- Closes the outer side of a hip-drive housing on a worn suit, and carries on the housing's curved skin, which is given as a surface.
- Datum: hip axis, on the housing's flat rim. Up is plumb while the wearer stoops, with the trunk 57° forward of upright; out is away from the body, and sideways is fore and aft.
- Skin: about 95 wide at the axis, and some 18 out at its crown.
- Rim: four spigots, 6.2 across and 1.2 high, at 39 below (±24 sideways) and 80 above (±32). M3 screws come through them from the housing, in 3.8 holes. Their 5.5 heads lie in 6.2 wells that are open to the outside, with sealant under them.
- Inside: a circuit board, 35 high and 40 wide, centred 4.5 above the axis, with its outer face 12.6 out. Two screw heads at ±16 sideways reach 14 out. Keep 1 mm off the board.
- The joint must keep out splashes (IP44).
- Knocks against door frames and racking.
- 100 a year.

A curved shell at this volume suits sintered PA12, filled and painted, with the visible face down in the powder. The wall is 2.6, save where it is cut for the board.

Sintered parts shrink unevenly, so round holes on four spigots would bind. I use slots, 7.2 by 6.5, that all point at the middle of the four. They leave 0.5 each way, but the screw heads have only 0.35 in their wells, so the cover can grow or shrink by 0.35 at each spigot and its rim stays centred. That is enough: a spread of 0.3% is 0.2 at the spigots, 68 from the middle. Behind each slot a 9 mm boss takes a brass M3 insert, so no screw shows on the cover's face.

The rim has a recess 1.35 deep for 2 mm closed-cell foam. A narrow lip outside it hides the foam and sets the squeeze. For that the slots are 1.5 deep: at 1.2, just the height of the spigots, a spigot that comes out long would hold the lip off. The inserts are set flush with the slots' floors, so they too stand 0.3 clear of the spigots. The screws pass inside the foam, and the sealant under their heads shuts that way in.

The skin curves in toward the board's corners, so a pocket is cut 1 mm clear all round, with two round reliefs for the screw heads. That thins the wall to about 1.4 at the board's lower corners and 1.2 beside the screw heads, which is the cover's weak spot against knocks. A first cover should be struck there before the rest are made; if it cracks, the skin must stand 1.4 further out there. High up, the skin meets the rim at a slant; there the edge is blunted to a 0.6 land, as a feather edge would chip. A shallow seam and a dimple mark the face.

The part in build123d (millimetres):

```python
"""Right pod cover; the pod is the housing of the hip drive.

x is rearward, y runs out along the hip axis from the wearer's middle, z is up; the housing's rim lies at y = 224.
The drive's frame starts on the hip axis at y = 222: its x is up, its y rearward, its z out.
"""

import math
from functools import cache
from build123d import *

SIDES = (-1, 1)  # the wearer's left and right; handed pieces are built for the right
WALL = 2.6  # of the pods
SEAM = (0.8, 0.5)  # width and depth of a groove in a skin
GASKET_GAP = 1.35
SPINE_ROWS = [
    [(-383, 0, 334), (-383, 20, 333), (-387, 37, 321), (-395, 34, 290), (-395, 0, 289)],
    [(-344, 0, 324), (-344, 20, 323), (-348, 37, 311), (-356, 34, 280), (-356, 0, 279)],
    [(-295, 0, 311), (-295, 20, 310), (-299, 37, 298), (-307, 34, 267), (-307, 0, 266)],
    [(-250, 0, 300), (-250, 21, 299), (-254, 38, 287), (-262, 35, 256), (-262, 0, 255)],
    [(-198, 0, 288), (-198, 22, 287), (-202, 40, 275), (-212, 37, 242), (-212, 0, 241)],
    [(-139, 0, 267), (-139, 23, 266), (-145, 42, 254), (-160, 39, 219), (-160, 0, 218)],
    [(-90, 0, 246), (-91, 24, 244), (-98, 46, 231), (-116, 42, 195), (-116, 0, 194)],
    [(-52, 0, 226), (-58, 28, 227), (-72, 55, 211), (-86, 49, 181), (-76, 0, 175)],
    [(-16, 0, 204), (-32, 44, 207), (-56, 74, 191), (-60, 66, 160), (-32, 0, 148)],
]
FORK_ROW = [(33, 0, 133), (23, 0, 156), (12, 0, 189)]  # up the rear of the fork, on the centre line
ARM_ROWS = [
    [(-12, 72, 190), (-34, 88, 185), (-49, 103, 169), (-48, 90, 134), (-12, 62, 134), (32, 54, 129), (25, 57, 149), (11, 62, 181)],
    [(-7, 134, 164), (-31, 137, 161), (-44, 135, 148), (-41, 119, 115), (-4, 113, 114), (33, 112, 112), (31, 121, 128), (19, 131, 157)],
    [(-2, 192, 138), (-30, 190, 134), (-41, 182, 123), (-40, 155, 90), (0, 153, 89), (37, 153, 88), (37, 178, 113), (25, 189, 132)],
    [(0, 236, 113), (-32, 231, 108), (-43, 218, 100), (-42, 173, 66), (0, 171, 66), (43, 173, 66), (44, 216, 95), (32, 230, 105)],
    [(0, 243, 72), (-37, 239, 70), (-47, 226, 67), (-45, 188, 42), (0, 186, 42), (48, 188, 42), (50, 226, 63), (40, 239, 67)],
    [(0, 243, 28), (-39, 238, 28), (-48, 226, 28), (-47, 198, 22), (0, 198, 22), (49, 198, 22), (51, 226, 26), (41, 238, 26)],
    [(0, 242, -14), (-40, 237, -14), (-50, 226, -14), (-49, 198, -10), (0, 198, -10), (47, 198, -10), (48, 226, -14), (38, 237, -14)],
    [(0, 241, -42), (-39, 236, -37), (-50, 225, -39), (-49, 198, -38), (0, 198, -42), (42, 198, -42), (43, 225, -44), (34, 236, -42)],
    [(0, 232, -55), (-27, 229, -50), (-33, 221, -53), (-32, 199, -53), (0, 199, -56), (28, 199, -55), (29, 221, -55), (24, 229, -54)],
]
STEM_ROWS = [
    [(-80, 0, 1), (-80, 22, 1), (-80, 42, -11), (-80, 39, -53), (-80, 0, -54)],
    [(-40, 0, 1), (-40, 22, 1), (-40, 42, -11), (-40, 39, -53), (-40, 0, -54)],
    [(-5, 0, 1), (-5, 22, 1), (-5, 42, -10), (-5, 39, -56), (-5, 0, -57)],
    [(22, 0, 2), (22, 23, 2), (20, 47, -9), (20, 44, -58), (22, 0, -59)],
    [(56, 0, 3), (48, 30, 3), (43, 58, -8), (43, 54, -56), (56, 0, -56)],
]
CROTCH_ROW = [(81, 0, -52), (83, 0, -8), (77, 0, 3)]
BRANCH_ROWS = [
    [(79, 34, 3), (72, 53, 3), (63, 75, -7), (63, 72, -53), (79, 34, -53), (85, 20, -51), (87, 20, -8), (82, 22, 3)],
    [(100, 58, 3), (88, 71, 3), (76, 85, -6), (78, 83, -51), (100, 58, -49), (110, 30, -46), (112, 28, -8), (107, 35, 3)],
    [(120, 72, 3), (108, 85, 2), (96, 99, -6), (96, 97, -48), (118, 71, -45), (134, 49, -42), (136, 47, -10), (131, 56, 2)],
    [(136, 85, -4), (122, 100, -5), (110, 114, -15), (110, 113, -42), (134, 85, -40), (148, 66, -38), (150, 65, -15), (146, 72, -5)],
    [(139, 88, -14), (127, 101, -15), (117, 114, -21), (117, 114, -35), (138, 88, -35), (150, 73, -33), (151, 72, -20), (148, 77, -14)],
]
CREASE = 5  # how far a skin's corners blend into their faces


def faceted(row):
    """A row with each corner opened into two points, so that the skin keeps its facets."""
    row, out = [Vector(p) for p in row], []
    for k, p in enumerate(row):
        near = (row[k - 1], row[(k + 1) % len(row)])
        out += [p] if k % 4 == 0 else [p + (q - p) * min(CREASE / (q - p).length, 0.3) for q in near]
    return out


def fork_cage(stem, crotch, arm):
    """Points and quads of a closed Y: a stem, and two like arms that meet it at the crotch."""
    points, quads = [], []

    def number(row):
        points.extend(row)
        return list(range(len(points) - len(row), len(points)))

    def flip(row):
        return [Vector(p.X, -p.Y, p.Z) for p in row]

    def tube(rings):
        quads.extend((a[k - 1], a[k], b[k], b[k - 1]) for a, b in zip(rings, rings[1:]) for k in range(14))
        end = rings[-1]
        middle = [end[0], *number([(points[end[k]] + points[end[-k]]) / 2 for k in range(2, 6)]), end[7]]
        for k in range(5):
            quads.extend([(end[k + 1], end[k + 2], middle[k + 1], middle[k]), (middle[k], middle[k + 1], end[-k - 2], end[-k - 1])])

    rings = [number(half + flip(half[-2:0:-1])) for half in map(faceted, stem)]
    seat, rear = rings[-1], number(faceted([*stem[-1], *crotch])[8:])
    tube([[r[-k] for k in range(14)] for r in rings[::-1]])
    tube([seat[:8] + rear, *(number(faceted(row)) for row in arm)])
    tube([[r[-k] for k in range(14)] for r in ([seat[0], *seat[:6:-1], *rear], *(number(flip(faceted(row))) for row in arm))])
    return points, quads


def patches(points, quads):
    """The 4 x 4 poles of the bicubic patch that each quad of a cage holds, and the skin's point and normal at each corner."""
    around, inner, beside = {}, {}, {}
    turns = [q[k:] + q[:k] for q in quads for k in range(4)]
    for a, b, c, d in turns:
        around.setdefault(a, []).append(b)
    for a, b, c, d in turns:
        inner[a, b] = beside[a, d] = (points[a] * len(around[a]) + (points[b] + points[d]) * 2 + points[c]) / (len(around[a]) + 5)
    corner = {a: sum((inner[a, b] for b in near), Vector()) / len(near) for a, near in around.items()}
    edge = {pair: (inner[pair] + beside[pair]) / 2 for pair in inner}
    nets = [[[corner[a], edge[a, b], edge[b, a], corner[b]], [edge[a, d], inner[a, b], inner[b, c], edge[b, c]],
             [edge[d, a], inner[d, a], inner[c, d], edge[c, b]], [corner[d], edge[d, c], edge[c, d], corner[c]]] for a, b, c, d in quads]
    normals = {a: sum(((edge[a, b] - corner[a]).cross(inner[a, b] - corner[a]).normalized() for b in near), Vector()).normalized() for a, near in around.items()}
    return nets, corner, normals


@cache
def skin(name, depth=0):
    """The smooth outer body of the frame or the yoke, or the room that lies depth inside it."""
    points, quads = fork_cage(*{"frame": (SPINE_ROWS, FORK_ROW, ARM_ROWS), "yoke": (STEM_ROWS, CROTCH_ROW, BRANCH_ROWS)}[name])
    nets, corner, normals = patches(points, quads)
    goal = {k: corner[k] - normals[k] * depth * math.copysign(1, normals[0].Z) for k in corner}
    for _ in range(3 if depth else 0):
        points = [p + goal[k] - corner[k] for k, p in enumerate(points)]
        nets, corner, _ = patches(points, quads)
    return Solid(Shell([Face.make_bezier_surface(net) for net in nets]))


PEG_SLOT = (7.2, 6.5)
INSERTS = {2.5: 3, 3: 4, 4: 6, 5: 7}  # lengths of the brass inserts


def rod(d, z0, z1, at=(0, 0), place=Location()):
    """A cylinder that stands on (x, y) from z0 to z1."""
    return place * Solid.make_cylinder(d / 2, abs(z1 - z0), Plane((*at, min(z0, z1))))


def block(xs, ys, zs, place=Location()):
    """A box between the given pairs of coordinates."""
    return place * Solid.make_box(*(abs(b - a) for a, b in (xs, ys, zs)), Plane(tuple(min(p) for p in (xs, ys, zs))))


def prism(face, z0, z1, place=Location()):
    """A sketch in the xy plane, drawn out from z0 to z1."""
    return [place * Solid.extrude(Pos(0, 0, z0) * f, (0, 0, z1 - z0)) for f in face.faces()]


def polygon(points):
    return Face(Wire.make_polygon(points))


def section(solid, place):
    """The face in which the place's xy plane cuts a solid, near its origin."""
    return (place.inverse() * solid).intersect(polygon([(-90, -70), (130, -70), (130, 70), (-90, 70)])).faces()[0]


def inset(face, by):
    """A smooth outline, drawn in by so much."""
    rim = face.outer_wire()
    inward = lambda t: math.copysign(by, (rim % t).cross(face.center() - rim @ t).Z)
    return Face(Wire([Edge.make_spline([rim @ t + Vector(0, 0, inward(t)).cross(rim % t) for t in (k / 90 for k in range(90))], periodic=True)]))


def insert_hole(size, place):
    """The hole for a brass insert whose face lies on the place's origin."""
    return rod(size + 1, -INSERTS[size] - 2, 0.5, place=place)


def peg_slots(places, deep):
    """A slot under each place. All point at their middle, so that the cover stays centred however it has shrunk."""
    middle = sum((p.position for p in places), Vector()) / len(places)
    with BuildSketch() as slot:
        SlotOverall(*PEG_SLOT)
    return [s for p in places for s in prism(slot.sketch, -deep, 1, Plane(p.position, x_dir=p.position - middle, z_dir=Plane(p).z_dir).location)]


def pairs(points):
    return [(x, s * y) for x, y in points for s in SIDES]


DRIVE_Y = 222
LID_TOP = 13
SENSOR_SIZE = (35, 40)
SENSOR_MIDDLE = 4.5
SENSOR_HOLES = pairs([(0, 16)])
SENSOR_AIR = 1  # between the angle board and the pod's cover
BOARD = 1.6


def drive_at(s):
    return Plane((0, s * DRIVE_Y, 0), x_dir=(0, 0, 1), z_dir=(0, s, 0)).location


SPLIT_BAND = (1.4, 2.8)
POD_SPLIT = 224
COVER_LAND, LAND_START = 0.6, 85  # from that height up the skin meets the split at a slant, and the cover's edge is blunted
COVER_SCREWS, COVER_SPIGOT = pairs([(-39, 24), (80, 32)]), 1.2  # in the drive's frame
COVER_SLOT = COVER_SPIGOT + 0.3  # depth of the spigots' slots: a spigot that comes out long doesn't hold the lip off
POD_SEAM, POD_DOT = [(-52, 56), (5, 45), (54, 25)], (-3, 61)  # (x, z) on the cover's face


def cover_places(s):
    """Where the bosses of a pod and its cover meet."""
    return [drive_at(s) * Pos(*p, POD_SPLIT - DRIVE_Y) * Rot(180, 0, 0) for p in COVER_SCREWS]


SPLIT_AT = drive_at(1) * Pos(0, 0, POD_SPLIT - DRIVE_Y)


def outside(y):
    return block((-90, 90), (y, 300), (-90, 200))


@cache
def split_band():
    """Outer and inner edge of the pod cover's gasket, and the edge of its recess."""
    edge = section(skin("frame", SPLIT_BAND[0]), SPLIT_AT * Pos(0, 0, GASKET_GAP))
    return inset(edge, 0.2), inset(edge, 0.2 + SPLIT_BAND[1]), inset(edge, 0)


def flange(z0, z1):
    """All that lies outside the inner edge of the pod cover's gasket."""
    return block((-90, 130), (-70, 70), (z0, z1), SPLIT_AT).cut(*prism(split_band()[1], z0 - 1, z1 + 1, SPLIT_AT))


@cache
def right_pod_cover():
    with BuildPart() as room:
        add(skin("frame", WALL).intersect(outside(POD_SPLIT - 1)))
        add(flange(-5, GASKET_GAP + 1.8), mode=Mode.SUBTRACT)
        add(prism(split_band()[2], -4, GASKET_GAP, SPLIT_AT))
        add([rod(9, -30, 5, place=p) for p in cover_places(1)], mode=Mode.SUBTRACT)
    with BuildSketch() as marks:  # a seam across the face, and a dimple over it
        with BuildLine():
            ThreePointArc(*POD_SEAM)
        trace(line_width=SEAM[0])
        with Locations(POD_DOT):
            Circle(2)
    with BuildSketch() as relief:  # round the angle board
        with Locations((SENSOR_MIDDLE, 0)):
            RectangleRounded(*(v + 2 * SENSOR_AIR for v in SENSOR_SIZE), 2 + SENSOR_AIR)
    with BuildPart() as cover:
        add(skin("frame").intersect(outside(POD_SPLIT)))
        add(block((LAND_START, 130), (-70, 70), (-1, 2), SPLIT_AT).cut(*prism(inset(section(skin("frame"), SPLIT_AT * Pos(0, 0, COVER_LAND)), 0), -2, 3, SPLIT_AT)), mode=Mode.SUBTRACT)
        add([m.cut(skin("frame", SEAM[1])) for m in prism(marks.sketch, -260, -POD_SPLIT - 4, Plane.XZ.location)], mode=Mode.SUBTRACT)
        add(room.part, mode=Mode.SUBTRACT)
        add(prism(relief.sketch, LID_TOP - SENSOR_AIR, LID_TOP + BOARD + SENSOR_AIR, drive_at(1)), mode=Mode.SUBTRACT)
        add([*peg_slots(cover_places(1), COVER_SLOT), *(insert_hole(3, p * Pos(0, 0, -COVER_SLOT)) for p in cover_places(1)), *(rod(7, LID_TOP, LID_TOP + BOARD + 1.8, p, drive_at(1)) for p in SENSOR_HOLES)], mode=Mode.SUBTRACT)
    return cover.part


result = right_pod_cover()
```
